- Drives the hollow input sleeve of the reducer that turns a palletizing robot's column.
- Meshes with a motor pinion of module 2.5, 20 teeth, 20° pressure angle and 24 mm face width, at 150 mm centre distance. Reduction 5:1.
- Sits on the sleeve's flat face, 154 mm across, over a spigot 115.95 mm in diameter and 8 mm high. The face has six M6 threads on a 136 mm circle.
- The pinion's teeth run from 1.5 mm below that face to 22.5 mm above it.
- Pinion torque 24 N m rated, 56 N m peak, in both directions; pinion speed up to 4,260 rpm.
- Runs partly in oil, in a round room of 384 mm diameter whose ceiling is 28 mm above the sleeve's face.
- The works cannot grind teeth.
- 1,000 a year.

Five times twenty gives 100 teeth, a pitch diameter of 250 mm and 255 mm over the tips. The face is 22 mm wide, so the pinion covers it fully at both edges.

At peak the tooth force is 56 N m / 25 mm = 2.2 kN. Spread over 22 mm at module 2.5, that bends the wheel's teeth with about 95 MPa. The load reverses at every stop and the flanks slide fast, so the teeth are hobbed in 16MnCr5 and case-hardened. They stay as hardened, with 0.2 mm of backlash in the pair to allow for distortion.

The 116 mm bore is what centres the mesh, so that alone is ground after hardening. It has small lead-ins for the spigot. Six M6 screws clamp the wheel and carry 280 N m by friction. Their heads sink into 7 mm counterbores and stay below the face. The body is a plain disc between bore and teeth.

The part in CadQuery (millimetres):

```python
"""A1 spur wheel."""

import math
import cadquery as cq

CLEAR = {3: 3.4, 4: 4.5, 5: 5.5, 6: 6.6, 8: 9, 10: 11, 12: 13.5, 16: 17.5, 20: 22, 24: 26}
SINK = {6: 11, 8: 15, 10: 18, 12: 20, 16: 26, 24: 50}  # counterbores and spot faces
MODULE, TEETH, SLEEVE = 2.5, 100, 116
BOLT_CIRCLE, BOLT_COUNT, BOLT_M, BOLT_START = 136, 6, 6, 0
WHEEL_W = 22
BACKLASH = 0.2


def polar(r, angle):
    return r * math.cos(math.radians(angle)), r * math.sin(math.radians(angle))


def gear_outline(module, teeth):
    """Involute teeth, 20 degrees; one stands on +x."""
    pitch = module * teeth / 2
    base, root, tip = pitch * math.cos(math.radians(20)), pitch - 1.25 * module, pitch + module

    def involute(r):
        a = math.acos(base / r)
        return math.degrees(math.tan(a) - a)

    def half(r):
        return math.degrees((math.pi * module - BACKLASH) / 4 / pitch) + involute(pitch) - involute(r)

    radii = (root, (root + tip) / 2, tip)
    outline = cq.Workplane("XY")
    for k in range(teeth):
        at = 360 * k / teeth
        rise, fall = ([polar(r, at + side * half(r)) for r in radii] for side in (-1, 1))
        outline = outline.lineTo(*rise[0]) if k else outline.moveTo(*rise[0])
        outline = (
            outline.threePointArc(rise[1], rise[2])
            .lineTo(*fall[2])
            .threePointArc(fall[1], fall[0])
        )
    return outline.close()


bore = (
    cq.Workplane("XZ")
    .polyline([
        (0, 0),
        ((SLEEVE + 1) / 2, 0),
        (SLEEVE / 2, 0.5),
        (SLEEVE / 2, WHEEL_W - 0.5),
        ((SLEEVE + 1) / 2, WHEEL_W),
        (0, WHEEL_W),
    ])
    .close()
    .revolve(360, (0, 0), (0, 1))
)

wheel = gear_outline(MODULE, TEETH).extrude(WHEEL_W).cut(bore)

# screws and screw heads
wheel = (
    wheel.faces(">Z")
    .workplane(origin=(0, 0, WHEEL_W))
    .polarArray(BOLT_CIRCLE / 2, BOLT_START, 360, BOLT_COUNT)
    .cboreHole(CLEAR[BOLT_M], SINK[BOLT_M], 7)
)

result = wheel
```
